When a crew changes seed, the old grain has to come out of the meter by hand, without tools. Below the grain inlet, the housing has an opening for this. Design what closes it.

All sizes are from the meter shaft's axis, at the chamber's middle. Two wheels, 60 mm across, fill a chamber 62 mm wide. The opening is as wide, runs from 24 below the axis to 14 above, and comes out through the housing's flat wall, 62 mm away. The grain must slide down to the wheels: the fixed floor above the opening slopes at 45 degrees, and its line, carried on down, passes 28 mm out at axis height.

Below the opening the wall has two M4 threaded inserts, 15 mm either side of the middle and 34 down. The housing ends 37 mm to one side, with free air beyond. On the other side it ends flush with the opening, 31 mm out, and a separate 4 mm plate closes it there. Grain presses with less than 10 N. Fertilizer is used too. Four a year.

A bare cover would leave a pocket where old seed collects. This is therefore a plug that forms the missing floor. Its top carries on the 45 degree slope, and its nose is hollowed to a 30.5 mm radius, 0.5 mm off the wheels. Once it is out, both wheels lie bare. A motor turns them with about 100 N at the rim, and up to 200 N when something jams them, enough to hurt a finger badly, and a plain flange would give no warning of it. A self-adhesive polyester label, 60 x 35 mm, therefore goes on the flange's outer face, above the screws and clear of the grip. It reads "Wheels turn. Press STOP before opening." The machine's stop button cuts the motor until start is pressed. The label only warns: pulling the hatch out doesn't stop the wheels.

The plug has 0.3 mm of play at sides, top and bottom: enough to slide out when dusty, and small enough to hold grain back.

A 3 mm flange laps over three of the opening's edges and stops the plug at the right depth. Two thumb screws through 4.5 mm holes are all that holds it, which is ample for 10 N. On the housing's free side the flange stands out 10 mm, as a grip for pulling.

PETG withstands the fertilizer, and printing suits the curved nose. It is built up from the flange, its largest flat face.

CAD program (build123d, mm):

```python
"""Meter hatch."""

import math
from build123d import *

BOTH = (1, -1)
CLEAR = {3: 3.4, 4: 4.5, 5: 5.5, 6: 6.6, 12: 12.5}  # clearance holes by thread
SHAFT_H = 52
ROLLER_D = 60
CHAMBER_HALF = 31
HOUSING_X = 37
HOUSING_Y = 62
HOUSING_TOP = 48
INLET_Y = (-7, 56)
DROP_Y = (-46, 0)
BRUSH_Y = -13
BRUSH_Z = (38, 44)
BRUSH_RELIEF = 12.5
HATCH_Z, HATCH_NOSE, HATCH_T, HATCH_PLAY, HATCH_SCREWS = (-24, 14), 21, 3, 0.3, [(s * 15, HOUSING_Y, -34) for s in BOTH]


def block(xs, ys, zs, mode=Mode.ADD):
    with Locations((sum(xs) / 2, sum(ys) / 2, sum(zs) / 2)):
        Box(*(abs(b - a) for a, b in (xs, ys, zs)), mode=mode)


def patch(xs, ys, r, mode=Mode.ADD):
    with Locations((sum(xs) / 2, sum(ys) / 2)):
        RectangleRounded(abs(xs[1] - xs[0]), abs(ys[1] - ys[0]), r, mode=mode)


def holes(spots, d):
    with Locations(*spots):
        Circle(d / 2, mode=Mode.SUBTRACT)


def about(middle, half):
    return middle - half, middle + half


def outline(corners, r=0):
    """A face through corners (x, y) or (x, y, radius); r rounds those that give no radius."""
    points, runs, edges = [Vector(c[0], c[1]) for c in corners], [], []
    for k, p in enumerate(points):
        radius = corners[k][2] if len(corners[k]) > 2 else r
        a, b = (points[k - 1] - p).normalized(), (points[(k + 1) % len(points)] - p).normalized()
        half = math.radians(a.get_angle(b)) / 2
        runs.append((p + a * radius / math.tan(half), p + (a + b).normalized() * radius * (1 / math.sin(half) - 1), p + b * radius / math.tan(half)))
    for before, run in zip(runs[-1:] + runs, runs):
        if (run[0] - before[2]).length > 1e-6:
            edges.append(Edge.make_line(before[2], run[0]))
        if (run[2] - run[0]).length > 1e-6:
            edges.append(Edge.make_three_point_arc(*run))
    face = Face(Wire(edges))
    return face if face.normal_at().Z > 0 else -face


def meter_chamber():  # wheel chamber, filling side, and delivery side with the room in which the bristles give way
    r, roof = ROLLER_D / 2, BRUSH_Z[0]
    with BuildSketch(Plane.YZ, mode=Mode.PRIVATE) as chamber:
        Circle(r + 0.5)
        add(outline([(INLET_Y[0], HOUSING_TOP), (INLET_Y[0], 0), (r - 2, 0), (INLET_Y[1], 28), (INLET_Y[1], HOUSING_TOP)]))
        add(outline([(DROP_Y[0], -SHAFT_H), (DROP_Y[1], -SHAFT_H), (DROP_Y[1], roof), (BRUSH_Y - BRUSH_RELIEF, roof), (DROP_Y[0], 17)]))
    return chamber.sketch


low, high = HATCH_Z
with BuildPart() as hatch:
    block(about(0, CHAMBER_HALF - HATCH_PLAY), (HATCH_NOSE, HOUSING_Y), (low + HATCH_PLAY, high - HATCH_PLAY))
    extrude(meter_chamber(), amount=CHAMBER_HALF, both=True, mode=Mode.SUBTRACT)
    with BuildSketch(Plane.XZ.offset(-HOUSING_Y)):  # the flange stands out past the housing's free side, as a grip
        patch((-HOUSING_X - 10, CHAMBER_HALF), (low - 18, high + 5), 3)
        holes([(x, z) for x, _, z in HATCH_SCREWS], CLEAR[4])
    extrude(amount=-HATCH_T)  # its outer face takes the stop label, 60 x 35, above the screws

result = hatch.part
```
